Between its two cheeks this wrist fork holds a robot's tool end, which nods ±125°. From the point where the forearm's line meets the nodding axis, a reducer turns the fork at a face 310 mm behind (ten M10 on 136, a dowel, a 95 mm bearing cartridge inside, whose 10 mm flange is clamped between). Mitre gears sit 224 mm behind; their shafts leave to both sides in 95 mm cartridges, and belts outside the cheeks link them to the nodding axis. There, a reducer's output bolts on 90 mm to the left (ten M10 on 136, a dowel, 60 mm pilot), and a 95 mm cartridge carries the right side. Each belt has an idler on an M8 screw, and a cable clamp (M12) hangs under the fork, 245 mm behind. The tool end needs 110 mm of room to the right and a radius of 135 mm. Two crush buffers, 17 mm long, meet its nose 110 mm off its line and stop it with 65 kN each. The load is 150 kg, 500 mm ahead and 240 off the line. An emergency stop bends the rear joint with up to 6 kNm. The gears run in oil. We need 1,500 a year, as light as possible.

A356 keeps the weight down at the arm's far end. The gear room is wider than its mouths, so the fork is sand cast round a T-shaped core, and the seats on the nodding axis are bored in line.

Each cheek's inner face lies 112 mm from the middle. An 18 mm wall separates it from the belt's pocket, which is 26 mm deep and has a tapped rim for a cover. On the left a boss reaches inward to 90 mm, so the reducer's ten screws clamp 40 mm of metal.

The buffers stand on flats in the crotch. The gear room narrows to a waist behind them, which leaves 17.5 mm of wall to take the 65 kN.

With its centre swung furthest out, 555 mm from the nodding axis, the load bends the fork at the rear face with 1,472 × 0.865 = 1.27 kNm. The worst screw feels 2 × 1,270 / (10 × 0.068) = 3.7 kN, in threads 23 mm deep. In an emergency stop it feels 2 × 6,000 / (10 × 0.068) = 17.6 kN, and the 27 kN or so of a tightened M10 still holds the joint shut.

The part in CadQuery (millimetres):

```python
"""Fork."""

import math
import cadquery as cq

PITCH = {3: 0.5, 4: 0.7, 5: 0.8, 6: 1, 8: 1.25, 10: 1.5, 12: 1.75, 16: 2, 20: 2.5, 24: 3}
CLEAR = {3: 3.4, 4: 4.5, 5: 5.5, 6: 6.6, 8: 9, 10: 11, 12: 13.5, 16: 17.5, 24: 26}
PLAY = 0.03
LEAD_IN = 1
STOCK, BLEND = 4, 8  # castings: left on for machining; radius where two forms meet
DOWEL_D = 8


def on_x(x, y=0, z=0, way=1):
    return cq.Plane((x, y, z), (0, 0, 1), (way, 0, 0))


def on_y(y, x=0, z=0, way=1):
    return cq.Plane((x, y, z), (1, 0, 0), (0, way, 0))


def on_z(z, x=0, y=0, way=1):
    return cq.Plane((x, y, z), (1, 0, 0), (0, 0, way))


def polar(radius, angle):
    return radius * math.cos(math.radians(angle)), radius * math.sin(math.radians(angle))


def radial(radius, angle, z=0):
    """A plane that looks away from the z axis, with its y along that axis."""
    return cq.Plane((*polar(radius, angle), z), (*polar(1, angle + 90), 0), (*polar(1, angle), 0))


def ring(radius, count):
    """A bolt circle that straddles its plane's x axis."""
    return [polar(radius, (k + 0.5) * 360 / count) for k in range(count)]


class Holes:
    def __init__(self, kind, face, spots, d, depth):
        self.kind, self.face, self.spots, self.d, self.depth = kind, face, spots, d, depth


CENTRE = [(0, 0)]
OUT_R, OUT_N, PILOT_R = 68, 10, 30  # reducers: bolt circle of the output, its bolts, and the pilot
FORK_REAR_X, CROSS_X, CHEEK_R, CHEEK_ROOT_R, CHEEK_RIM = -310, -224, 110, 85, 17
CHEEK_IN, CHEEK_PARTING, CHEEK_FLOOR, CHEEK_OUT, FORK_BOSS_Y = 112, 117, 130, 156, 90
ROOT_ROWS = [(-314, -88, 88, -88, 88, 2), (-292, -106, 106, -85, 85, 2.3), (-262, -126, 126, -74, 74, 3), (-226, -127, 127, -61, 61, 4)]
CROTCH_R = 62
CROTCH_SECTION = [(0, -118), (82, -118), (82, -109), (CROTCH_R, -88), (CROTCH_R, 88), (82, 109), (82, 118), (0, 118)]
BUFFER_STUD, A5_BUFFER_R, A5_BUFFER_Y = 8, 72.5, 6  # A5 is the nodding axis: its buffers' caps stand so far from the axis of the side shafts, and so far aside, clear of two bosses on the tool end
A5_BUFFER_LENGTH = 17
A5_BUFFER_SEAT = [(-33, 0), (33, 0), (48, 10), (-48, 10)]  # a flat across the crotch, which leaves those bosses room over the whole stroke
CARTRIDGE_R = 47.5
CARTRIDGE_BOLT_R = 56
SLEEVE_BOLT_R = 38
GEAR_ROOM = [(0, 140), (CARTRIDGE_R - 3, 140), (CARTRIDGE_R - 3, 72), (CARTRIDGE_R + 3, 68), (CARTRIDGE_R + 3, 36), (38, 22)]  # its waist backs the buffers of A5
IDLER_THROW = 6
IDLER_AT = (CROSS_X / 2, 10)
PLUG_D = 12
FORK_REAR_HOLES = Holes("tap", on_x(FORK_REAR_X, way=-1), ring(OUT_R, OUT_N), 10, 23)
FORK_REAR_DOWEL = Holes("ream", FORK_REAR_HOLES.face, [(OUT_R, 0)], DOWEL_D, 11)
COVER_SPOTS = [*(polar(CHEEK_R - 9, a) for a in range(-88, 89, 44)), (CROSS_X / 2 - 10, 88), (CROSS_X / 2 - 10, -88), *((CROSS_X + x, z) for x, z in (polar(CHEEK_ROOT_R - 9, a) for a in (105, 180, 255)))]
FORK_COVER_HOLES = [Holes("tap", on_y(s * CHEEK_OUT, way=s), COVER_SPOTS, 6, 17) for s in (1, -1)]
FORK_CARTRIDGE_HOLES = [Holes("tap", on_y(s * CHEEK_FLOOR, x, way=s), ring(r, 4), 6, 13.5) for s, x, r in ((1, CROSS_X, CARTRIDGE_BOLT_R), (1, 0, SLEEVE_BOLT_R), (-1, CROSS_X, CARTRIDGE_BOLT_R), (-1, 0, CARTRIDGE_BOLT_R))]
FORK_IDLER_HOLES = [Holes("tap through", on_y(s * CHEEK_FLOOR, way=s), [(IDLER_AT[0] - IDLER_THROW, IDLER_AT[1])], 8, CHEEK_FLOOR - CHEEK_IN + 1) for s in (1, -1)]
FORK_HOLDER_HOLE = Holes("tap", on_z(-86, -245, way=-1), CENTRE, 12, 14)
FORK_CARRIER_HOLES = Holes("through", on_y(CHEEK_FLOOR), ring(OUT_R, OUT_N), CLEAR[10], CHEEK_FLOOR - FORK_BOSS_Y + 1)
FORK_CARRIER_DOWEL = Holes("ream through", FORK_CARRIER_HOLES.face, [(OUT_R, 0)], DOWEL_D, FORK_CARRIER_HOLES.depth)
CROTCH = on_y(0, CROSS_X)
FORK_BUFFER_HOLES = [Holes("tap", cq.Plane(cq.Location(CROTCH) * cq.Location(radial(A5_BUFFER_R - A5_BUFFER_LENGTH, s * 36, s * A5_BUFFER_Y))), CENTRE, BUFFER_STUD, 10) for s in (1, -1)]
FORK_OIL_HOLES = Holes("tap through", on_x(CROSS_X + CROTCH_R), [(0, 40), (0, -40)], PLUG_D, 15)
FORK_FIXTURE_HOLES = [Holes("tap through", on_y(s * CHEEK_FLOOR, way=s), [(x, side * z) for x, z in ((-88, 68), (-150, 55)) for side in (1, -1)], PLUG_D, CHEEK_FLOOR - CHEEK_IN + 1) for s in (1, -1)]  # plugged after milling


def outline(points, plane, radius=0):
    """A closed outline whose corners are rounded by radius, or by as much as their sides allow; corners on the axis stay sharp."""
    if not radius:
        return cq.Workplane(plane).polyline(points).close()
    corners = [cq.Vector(x, y) for x, y in points]
    arcs = []
    for before, corner, after in zip(corners[-1:] + corners, corners, corners[1:] + corners[:1]):
        a, b = (before - corner).normalized(), (after - corner).normalized()
        half = a.getAngle(b) / 2
        leg = min(radius / math.tan(half) ** 0.5 if half < 1.3 else 6 * radius, 0.45 * (before - corner).Length, 0.45 * (after - corner).Length) * (corner.x != 0)
        middle = corner + (a + b).normalized() * (leg * (1 - math.sin(half)) / math.cos(half))
        arcs.append((leg, corner + a * leg, middle, corner + b * leg))
    wire = cq.Workplane(plane).moveTo(arcs[0][3].x, arcs[0][3].y)
    for leg, start, middle, end in arcs[1:] + arcs[:1]:
        wire = wire.lineTo(start.x, start.y)
        if leg:
            wire = wire.threePointArc((middle.x, middle.y), (end.x, end.y))
    return wire.close()


def turned(section, plane, radius=0):
    """Revolves a section of (radius, height) points about the plane's normal."""
    return outline(section, cq.Plane(plane.origin, plane.xDir, -plane.yDir), radius).revolve(360, (0, 0, 0), (0, 1, 0))


def boss(radius, depth, plane, rise=0, draft=1 / 16):
    """A cast boss with draft and a rounded edge, from the plane down into the body."""
    return turned([(0, rise), (radius, rise), (radius + depth * draft, -depth), (0, -depth)], plane, radius=2)


def pear(first_r, second_r, apart, plane):
    """Two circles on the x axis, the second at -apart, with their common tangents."""
    angle = 90 + math.degrees(math.asin((first_r - second_r) / apart))
    (ax, ay), (bx, by) = polar(first_r, angle), polar(second_r, angle)
    return (
        cq.Workplane(plane)
        .moveTo(ax, -ay)
        .threePointArc((first_r, 0), (ax, ay))
        .lineTo(bx - apart, by)
        .threePointArc((-apart - second_r, 0), (bx - apart, -by))
        .close()
    )


def section(at, u0, u1, v0, v1, fullness):
    """A rounded section between an ellipse and a rectangle."""
    reach = lambda angle: sum(abs(c) ** fullness for c in polar(1, angle)) ** (-1 / fullness)
    points = [((u0 + u1 + (u1 - u0) * u) / 2, (v0 + v1 + (v1 - v0) * v) / 2) for u, v in (polar(reach(a), a) for a in range(45, 405, 15))]
    return cq.Workplane("YZ").workplane(offset=at).spline(points, periodic=True, parameters=list(range(len(points) + 1)), makeWire=True).val()


def bore(radius, depth, plane):
    """A machined seat with its lead-in."""
    return turned([(0, STOCK), (radius + LEAD_IN, STOCK), (radius + LEAD_IN, 0), (radius, -LEAD_IN), (radius, -depth), (0, -depth)], plane)


def faced(radius, plane, height=STOCK + 1):
    return cq.Workplane(plane).circle(radius).extrude(height)


def pilot_hole(holes):
    """Diameter and depth of the drill that goes before a tap or reamer."""
    if holes.kind == "tap":
        return round(holes.d - PITCH[holes.d] + 0.001, 1), holes.depth + 2 * PITCH[holes.d]
    return (holes.d - 0.15, holes.depth + 1) if holes.kind == "ream" else (holes.d, holes.depth)


def head_seats(holes):
    """They sink the heads of a milling fixture's screws below the face that is cut."""
    return Holes("blind", holes.face, holes.spots, 16, 5)


def drilled(body, *sets):
    for holes in sets:
        r = holes.d / 2
        end = [(r, -holes.depth), (0, -holes.depth)]
        if "through" not in holes.kind:
            d, depth = pilot_hole(holes)
            end = [*([(r, -holes.depth), (d / 2, -holes.depth), (d / 2, -depth)] if holes.kind == "tap" else [(r, -depth)]), (0, -depth - d / 2 * math.tan(math.radians(31 if holes.kind == "blind" else 20)))]
        cutter = turned([(0, 0), (r, 0), *end], cq.Plane.XY()).val()
        body = body.cut(cq.Workplane(holes.face).pushPoints(holes.spots).eachpoint(lambda loc: cutter.moved(loc), True))
    return body


def cheek(plane, less=0):
    return pear(CHEEK_R - less, CHEEK_ROOT_R - less, -CROSS_X, plane)


def fork_casting():
    casting = (
        cheek(on_y(CHEEK_IN), -0.8)
        .extrude(CHEEK_OUT + 3 - CHEEK_IN, taper=1)
        .faces("<Y")
        .edges()
        .fillet(4)
        .mirror("XZ", union=True)
    )
    root = cq.Solid.makeLoft([section(*row) for row in ROOT_ROWS])
    # the root meets the cheeks on their inner faces, well inside the rims
    casting = (
        casting.union(cq.Workplane(obj=root))
        .edges()
        .filter(lambda e: abs(abs(e.Center().y) - CHEEK_IN) < 0.1 and e.BoundingBox().zmin > -70 and e.BoundingBox().zmax < 70)
        .fillet(BLEND)
    )
    casting = casting.union(turned(CROTCH_SECTION, CROTCH, radius=14))
    for seat in (holes.face for holes in FORK_BUFFER_HOLES):
        flat = cq.Plane(cq.Vector(seat.origin.x, 0, seat.origin.z), seat.yDir, seat.xDir)
        casting = casting.cut(outline(A5_BUFFER_SEAT, flat).extrude(30, both=True))
    casting = casting.union(boss(102, 28, on_y(FORK_BOSS_Y, way=-1), 3))
    casting = casting.union(boss(15, 28, FORK_HOLDER_HOLE.face))
    # small pad on the right cheek's tip
    casting = casting.union(
        cq.Workplane("YZ", origin=(CHEEK_R - 6, -CHEEK_IN - 9, 0)).rect(16, 26).extrude(12).edges("|X").fillet(4)
    )
    for side in (1, -1):
        casting = casting.cut(cheek(on_y(side * (CHEEK_OUT + 4), way=-side), CHEEK_RIM + 2.5).extrude(CHEEK_OUT + 1 - CHEEK_FLOOR, taper=2))
    casting = casting.cut(turned([*GEAR_ROOM, *((r, -y) for r, y in GEAR_ROOM[::-1])], CROTCH))
    casting = casting.cut(cq.Workplane(on_x(FORK_REAR_X - 10)).circle(CARTRIDGE_R - 3).extrude(CROSS_X - FORK_REAR_X + 10))
    for side, radius in ((-1, CARTRIDGE_R), (1, PILOT_R)):
        casting = casting.cut(turned([(0, 80), (radius - 2.5, 80), (radius - 3.5, CHEEK_PARTING), (radius - 2.5, 140), (0, 140)], on_y(0, way=side)))
    return casting


FORK_BORES = [(CARTRIDGE_R + PLAY, 62), (PILOT_R, 42), (CARTRIDGE_R + PLAY, 62), (CARTRIDGE_R + PLAY, 20)]  # radius and depth, in the order of FORK_CARTRIDGE_HOLES
FORK_REAR_BORE = 82

fork = fork_casting()
for side in (1, -1):
    fork = fork.cut(cheek(on_y(side * CHEEK_OUT, way=side), -5).extrude(5))
    fork = fork.cut(cheek(on_y(side * CHEEK_FLOOR, way=side), CHEEK_RIM).extrude(CHEEK_OUT - CHEEK_FLOOR))
fork = fork.cut(faced(108, on_y(FORK_BOSS_Y, way=-1)))
fork = fork.cut(faced(110, FORK_REAR_HOLES.face))
fork = fork.cut(bore(CARTRIDGE_R, FORK_REAR_BORE, FORK_REAR_HOLES.face))
for (radius, depth), holes in zip(FORK_BORES, FORK_CARTRIDGE_HOLES):
    fork = fork.cut(bore(radius, depth, holes.face))
fork = drilled(fork, FORK_REAR_HOLES, FORK_REAR_DOWEL, FORK_HOLDER_HOLE, FORK_CARRIER_HOLES, FORK_CARRIER_DOWEL, *FORK_COVER_HOLES, *FORK_CARTRIDGE_HOLES, *FORK_IDLER_HOLES, *FORK_BUFFER_HOLES,
               FORK_OIL_HOLES, *FORK_FIXTURE_HOLES, *map(head_seats, FORK_FIXTURE_HOLES))

result = fork
```
